This is the upright face of a robot's front bumper, the first thing to touch a shoe or a pallet.

- Datum: the robot's centre line at the foremost face; y runs back, heights are over the floor.
- It covers heights 47 to 106 mm. A flat ledge plate lies on its top edge; a foot plate fits inside its lower edge.
- It wraps round to side bumpers that start at y 110, with outer faces at x ±279.
- The drive axle is at y 495. When the robot turns on the spot, no corner may pass more than 560 mm from the axle's middle.
- A switch plunger meets its inner face at x 0, height 64, and needs a flat there.
- The floating bumper meets its stops at 300 N.
- Visible, scuffed daily; 50 a year.

Square corners would pass at √(279² + 495²) = 568 mm, over the limit. Rounded to 52 mm outside, they pass at 550.

The band is a laser-cut strip of 2 mm 5052-H32, 59 mm high and about 730 mm long when flat, with its two corners rolled. 5052 takes that bend and welds well, so ledge and foot plate can be welded in and the whole cap coated together. Those two plates stiffen the thin strip along both edges.

Between the corners 454 mm stays flat, which gives the plunger a square target. Behind each corner a 58 mm straight leg meets the side bumper edge to edge. The band has no holes: fixings belong in the ledge, where they don't show from the front. At 50 a year a strip rolled on standard tools needs no die.

The model, in FreeCAD:

```python
"""Front band. x and y run from the brief's datum; z = 0 is the lower edge, 47 over the floor."""

import math

import FreeCAD as App
import Part
from FreeCAD import Vector

UP = Vector(0, 0, 1)
SKIN = 2
PLATE = 3
BASE_W, BASE_L, BASE_Z, BASE_TOP = 279, 495, 47, 109
BASE_FRONT_R = 52
BASE_FRONT_SEAM = -385

FRONT_LEG = BASE_L + BASE_FRONT_SEAM
leg = FRONT_LEG
r = BASE_FRONT_R


def band_line(inset):
    """The edges of the U from the left leg to the right one, inset from the outer face."""
    x = BASE_W - inset
    bend_x = BASE_W - r
    k = (r - inset) * math.sqrt(0.5)
    a, b = Vector(-x, leg, 0), Vector(-x, r, 0)
    c, d = Vector(-bend_x, inset, 0), Vector(bend_x, inset, 0)
    e, f = Vector(x, r, 0), Vector(x, leg, 0)
    return [
        Part.LineSegment(a, b).toShape(),
        Part.Arc(b, Vector(-bend_x - k, r - k, 0), c).toShape(),
        Part.LineSegment(c, d).toShape(),
        Part.Arc(d, Vector(bend_x + k, r - k, 0), e).toShape(),
        Part.LineSegment(e, f).toShape(),
    ]


right_end = Part.LineSegment(Vector(BASE_W, leg, 0), Vector(BASE_W - SKIN, leg, 0)).toShape()
left_end = Part.LineSegment(Vector(-BASE_W + SKIN, leg, 0), Vector(-BASE_W, leg, 0)).toShape()
edges = band_line(0) + [right_end] + band_line(SKIN)[::-1] + [left_end]
section = Part.Face(Part.Wire(edges))

result = section.extrude(UP * (BASE_TOP - PLATE - BASE_Z))
Part.show(result)
```
